Four toothed cores, each 12.5 mm long, make up the rotor of a two-phase motor with 200 steps a turn, and this sheet fills all but the last 0.5 mm of each: 24 in a core, 96 in a motor, 1.92 million a year. A 25th sheet, with 2 mm holes through it in place of pegs and pits, takes the last pegs and lies flat on the magnet. The shaft's seat is 20.04 mm across, with a groove 3.04 mm wide whose floor is 8.3 mm off the axis. Outside is a stator bore of 52.2 mm with teeth 1.3 mm wide, and the air gap is to be 0.1 mm. Magnet rings of 50 x 20.5 mm lie against the cores' ends. Every second core must stand half a tooth from the one before, each within 0.15 degrees of its place on the shaft, preferably without a second tool. The sheets have to leave the press as a firm pack, and the rotor's assembly must not allow a core to go on the wrong way round.

Two phases have four current states, so 200 steps need 50 teeth at 7.2 degrees. They are 1.2 mm wide and 1.3 mm deep on a 52 mm circle, which leaves the 0.1 mm gap.

A 3 mm tab in the 20 mm bore runs in the shaft's groove with 0.04 mm of play, about 0.12 degrees either way. The nearest groove between teeth stands 1.8 degrees off the tab. Turn a core over and its teeth move 3.6 degrees, exactly half a pitch, so one die makes all four cores.

That trick makes a wrongly turned core easy to miss. Two 3 mm holes, set aslant of the tab, let the press's nest take a core one way up only.

Six half-sheared pegs on a 34 mm circle lock each 0.5 mm sheet to the next. They are 0.3 mm high and 0.02 mm tight, formed in the same die. M400-50A is a common motor grade that stamps well at this thickness.

CAD program (CadQuery, mm):

```python
"""Rotor lamination."""

import math
import cadquery as cq

SHEET = 0.5
BORE = 52.2
PEG_D, PEG_HIGH, PEG_TIGHT = 2, 0.3, 0.02  # one set of punches makes pegs, pits and holes, so their spacing is the same in every sheet
ROTOR_PEG_PCD, ROTOR_PEGS = 34, 6
AIR_GAP = 0.1
ROTOR_D = BORE - 2 * AIR_GAP
ROTOR_TEETH = 50
ROTOR_TOOTH = 1.2
ROTOR_GROOVE = 1.3
ROTOR_GROOVE_ROOT = 0.8
CORE_BORE = 20
TAB_W, TAB_TIP, TAB_R = 3, 8.5, 0.4  # in the bore: it runs in the shaft's groove and clocks the core
TOOTH_LEAD = 360 / ROTOR_TEETH / 4  # degrees from the tab to a groove, so that a core turned over stands half a tooth off
FIXTURE_D, FIXTURE_ANGLE = 3, 30  # two holes aslant of the tab: the press's nest takes a core one way up only


def turned(point, degrees):
    c, s = math.cos(math.radians(degrees)), math.sin(math.radians(degrees))
    return (point[0] * c - point[1] * s, point[0] * s + point[1] * c)


def pinwheel(x, y):
    return [turned((x, y), 90 * k) for k in range(4)]


def both_sides(half):
    """A point list on +x, and its mirror image."""
    return half + [(-x, y) for x, y in reversed(half) if abs(x) > 1e-6]


def groove(radius, degrees, depth, root, past=0.2):
    """The gap between two teeth on +y: so many degrees wide at the radius, and root wide at radius + depth."""
    x, y = turned((0, radius), -degrees / 2)
    return both_sides([(x + (x - root / 2) * past, y - depth * past), (root / 2, radius + depth)])


ROTOR_GAP = 360 / ROTOR_TEETH - math.degrees(2 * ROTOR_TOOTH / ROTOR_D)  # degrees between two teeth
ROTOR_PEG_PLACES = [turned((ROTOR_PEG_PCD / 2, 0), 360 / ROTOR_PEGS * k) for k in range(ROTOR_PEGS)]
FIXTURE_HOLES = pinwheel(*turned((ROTOR_PEG_PCD / 2, 0), FIXTURE_ANGLE))[::2]


def interlocked(blank, places):
    """A sheet with a peg above and a pit below at each place."""
    pits = cq.Workplane("XY").pushPoints(places).circle(PEG_D / 2).extrude(PEG_HIGH)
    pegs = (
        cq.Workplane("XY", origin=(0, 0, SHEET))
        .pushPoints(places)
        .circle((PEG_D + PEG_TIGHT) / 2)
        .extrude(PEG_HIGH)
    )
    return blank.cut(pits).union(pegs)


def rotor_bore():
    tab = (
        cq.Workplane("XY")
        .center(0, TAB_TIP + CORE_BORE / 2)
        .rect(TAB_W, CORE_BORE)
        .extrude(SHEET)
        .edges("|Z")
        .fillet(TAB_R)
    )
    return cq.Workplane("XY").circle(CORE_BORE / 2).extrude(SHEET).cut(tab)


def rotor_blank():
    outline = groove(ROTOR_D / 2, ROTOR_GAP, -ROTOR_GROOVE, ROTOR_GROOVE_ROOT)
    grooves = cq.Workplane("XY")
    for k in range(ROTOR_TEETH):
        angle = TOOTH_LEAD + 360 / ROTOR_TEETH * k
        grooves = grooves.polyline([turned(p, angle) for p in outline]).close()
    return (
        cq.Workplane("XY")
        .circle(ROTOR_D / 2)
        .pushPoints(FIXTURE_HOLES)
        .circle(FIXTURE_D / 2)
        .extrude(SHEET)
        .cut(grooves.extrude(SHEET))
        .cut(rotor_bore())
    )


result = interlocked(rotor_blank(), ROTOR_PEG_PLACES)
```
